This part turns a throttle cable through 90° at the carburettor cap and passes the conduit's thrust into the cap.

Datum is the cap's face. The cap has a through hole 6.1 mm in diameter and 10 mm long, and a clip that holds a round shoulder 8 mm across and 2 mm thick on that face. Stay within 34 mm above it.

The conduit arrives square to the hole. It has a 5 mm jacket, stripped for the last 8 mm to a 4 mm steel coil with a 2.6 mm bore. The coil pushes with up to 300 N, and a hand may pull the conduit away with 150 N. A rubber boot needs 18 mm of straight 6 mm round at the conduit end.

A nylon liner, 2.8 mm outside, guides the 1.2 mm wire from the conduit to the far end and must stay in. A 3 mm nipple on the wire must stop there. Mud, water and petrol splashes; 20,000 a year.

One length of stock 6 × 1.5 mm S355 tube can be spigot, bend and conduit socket, with nothing brazed on. It is bent to a 16 mm centreline radius and stands 30.5 mm above the cap.

The mouth is drilled 5.2 mm for the jacket and 4.2 mm for the coil, which bears on the drill-point floor 15 mm in. Two crimp rings, one on the jacket and one on the coil, resist the hand pull.

At the other end a punch opens the bore from 3 to 3.6 mm, and the displaced metal fills the 8 × 2 mm bead. The nose beyond it is 9.5 mm long. Its tip is closed to 2.5 mm, which grips the liner and stops the nipple.

The 150 N pull acts 27.5 mm from the bead's shoulder: 4,125 N·mm / 18.5 mm³ = 223 MPa, below the 355 MPa yield. Zinc plating keeps off rust. The 0.4 mm wall round the jacket and the bead's narrow, rounded seat are its weak spots.

The model, in CadQuery:

```python
"""Elbow. The origin is the centre of the conduit's mouth, with Z running into the tube; the cap's face is the plane X = 27.5, and the nose points to +X, into the cap."""

import cadquery as cq
from math import cos, radians, sin, sqrt, tan

JACKET_D = 5
COIL_D = 4
SEAT_DEPTH, STRIPPED, SEAT_PLAY, POINT_ANGLE = 15, 8, 0.2, 118
SKIRT_BORE, SKIRT_L, SEAT_BORE = JACKET_D + SEAT_PLAY, SEAT_DEPTH - STRIPPED, COIL_D + SEAT_PLAY
CRIMP_W, CRIMP_LAND = 5.5, 4  # one ring is crimped into the jacket, and one into the turns of the bare coil
JACKET_CRIMP, COIL_CRIMP = 4.7, 3.9  # the bores that they close to
TUBE_D, BEND_R, BEND_ANGLE, LONG_LEG, SHORT_LEG = 6, 16, 90, 34.5, 21
COLLAR_D, COLLAR_L, COLLAR_R, NOSE_L = 8, 2, 0.9, 9.5
NOSE_R = 1  # closing the nose rounds its edge
TUBE_BORE = 3
PUNCH_D = 3.6  # in a closed die, a punch opens the nose's bore, and that metal fills the bead
NOSE_BORE, NOSE_LAND = 2.5, 0.5  # the nose is closed in on the very end of the nylon liner, and stops the nipple
TIP = (
    cq.Location((BEND_R, 0, LONG_LEG))
    * cq.Location((0, 0, 0), (0, 1, 0), BEND_ANGLE)
    * cq.Location((-BEND_R, 0, SHORT_LEG))
)  # on the elbow


def elbow_line():
    """Centre line of the elbow, from its mouth."""
    angle = radians(BEND_ANGLE)
    return (
        cq.Workplane("XZ")
        .lineTo(0, LONG_LEG)
        .tangentArcPoint((BEND_R * (1 - cos(angle)), BEND_R * sin(angle)))
        .polarLine(SHORT_LEG, 90 - BEND_ANGLE)
    )


def tube(line, d, bore):
    return cq.Workplane("XY").circle(d / 2).circle(bore / 2).sweep(line)


def turned(*profile):
    return cq.Workplane("XZ").polyline(profile).close().revolve(360, (0, 0, 0), (0, 1, 0))


def seat():
    """The room for the conduit's end, from a fitting's mouth inward; its cones lead the coil in and centre it."""
    skirt, bore, slope = SKIRT_BORE / 2, SEAT_BORE / 2, tan(radians(POINT_ANGLE / 2))
    return turned((0, 0), (skirt, 0), (skirt, SKIRT_L), (bore, SKIRT_L + (skirt - bore) / slope),
                  (bore, SEAT_DEPTH), (0, SEAT_DEPTH + bore / slope))


def crimps(outside=None):
    """The two rings of metal that a crimp pushes into a seat, or the grooves that they leave in the fitting's outside."""
    rings = []
    for z, bore, closed in (SKIRT_L / 2, SKIRT_BORE, JACKET_CRIMP), (SKIRT_L + STRIPPED / 2, SEAT_BORE, COIL_CRIMP):
        r = (outside or bore) / 2
        root = sqrt(r**2 - (bore**2 - closed**2) / 4)
        rings.append(turned((r, z - CRIMP_W / 2), (r, z + CRIMP_W / 2), (root, z + CRIMP_LAND / 2), (root, z - CRIMP_LAND / 2)))
    return rings


def nose_lip(bore=PUNCH_D, closed=NOSE_BORE):
    """The lip that closing the elbow's nose leaves in a bore."""
    lip = turned((bore / 2, 0), (closed / 2, 0), (closed / 2, -NOSE_LAND), (bore / 2, -2 * NOSE_LAND))
    return cq.Workplane(obj=lip.val().moved(TIP))


formed = True

elbow = tube(elbow_line(), TUBE_D, TUBE_BORE).cut(seat())
if formed:
    collar = (
        cq.Workplane(cq.Plane(TIP))
        .workplane(offset=-NOSE_L)
        .circle(COLLAR_D / 2)
        .extrude(-COLLAR_L)
        .edges("%CIRCLE")
        .fillet(COLLAR_R)
    )
    punch = cq.Workplane(cq.Plane(TIP)).circle(PUNCH_D / 2).extrude(-(NOSE_L + COLLAR_L))
    elbow = (
        elbow.union(collar)
        .cut(punch)
        .faces(">X")
        .edges(cq.selectors.RadiusNthSelector(-1))
        .fillet(NOSE_R)
    )
    for groove in crimps(TUBE_D):
        elbow = elbow.cut(groove)
    for ring in [*crimps(), nose_lip()]:
        elbow = elbow.union(ring)

result = elbow
```
